Connect a pump's outlet to a valve block in a portable compressor with pipe of 4 mm outside diameter, carrying air at 30 MPa. Taking the tip in the pump as datum, the pipe leaves horizontally to the right, and its other tip enters the block from below, 75.5 mm to the right and 25.5 mm up, in the same vertical plane; the floor is 50 mm below the datum. Each end has a brazed olive and an 11 mm nut that must slide back until its rear is 22.5 mm from the tip, and pump and block are mounted separately, so the pipe has to absorb their errors in position, as well as heat and shaking.

The direct way is a single elbow. With a 10 mm bend it leaves only 15.5 mm of straight pipe below the block, and the nut needs 22.5. It would also be too stiff to take up errors.

So the pipe runs 44.5 mm to the right, drops 26 mm, crosses 31 mm and then rises 51.5 mm into the block. The loop gives it spring, and the straight ends are 34.5 and 41.5 mm long. All three corners have a 10 mm radius, 2.5 times the diameter, which copper takes without flattening. They lie in one plane, but the first turns the opposite way to the other two, so the pipe is turned over, by half a turn, between the first bend and the second.

The tube is copper, 4 x 1.2 mm. At 30 MPa its 1.6 mm bore sees a hoop stress of 30 x (2² + 0.8²) / (2² - 0.8²) = 41 MPa, and the air presses on it with 30 MPa besides. Together, by von Mises, they count as √3 x 30 x 2² / (2² - 0.8²) = 62 MPa. Brazing softens the ends to a yield of about 65 MPa, a margin of only 1.05 before the bore begins to yield. The whole wall yields at 2/√3 x 65 x ln(2 / 0.8) = 69 MPa, 2.3 times the working pressure. I accept that for a pipe that bends and brazes easily, and it needs a burst test.

The part in CadQuery (millimetres):

```python
"""Delivery pipe."""

import cadquery as cq

GAUGE_X = 59
OUTLET_Z = 101.5
WASHER_T = 1
PIPE_D = 4
PIPE_TIP = -1.5
DELIVERY_WALL, DELIVERY_R, LOOP_W, LOOP_H = 1.2, 10, 31, 26  # the loop takes up build errors, heat and shaking
PUMP_X, PUMP_Z = -48, 61
HEAD_FLAT = 32
BLOCK_H = 31
PIPE_END = WASHER_T + PIPE_TIP
PIPE_RUN = GAUGE_X - PUMP_X - HEAD_FLAT - PIPE_END
PIPE_RISE = OUTLET_Z - BLOCK_H / 2 - PIPE_END - PUMP_Z
LOOP_X = PIPE_RUN - LOOP_W
radius = DELIVERY_R

path = (
    cq.Workplane("XZ")
    .moveTo(0, 0)
    .lineTo(LOOP_X - radius, 0)
    .tangentArcPoint((LOOP_X, -radius), relative=False)
    .lineTo(LOOP_X, -LOOP_H + radius)
    .tangentArcPoint((LOOP_X + radius, -LOOP_H), relative=False)
    .lineTo(PIPE_RUN - radius, -LOOP_H)
    .tangentArcPoint((PIPE_RUN, -LOOP_H + radius), relative=False)
    .lineTo(PIPE_RUN, PIPE_RISE)
    .wire()
)

result = (
    cq.Workplane("YZ")
    .circle(PIPE_D / 2)
    .circle(PIPE_D / 2 - DELIVERY_WALL)
    .sweep(path)
)
```
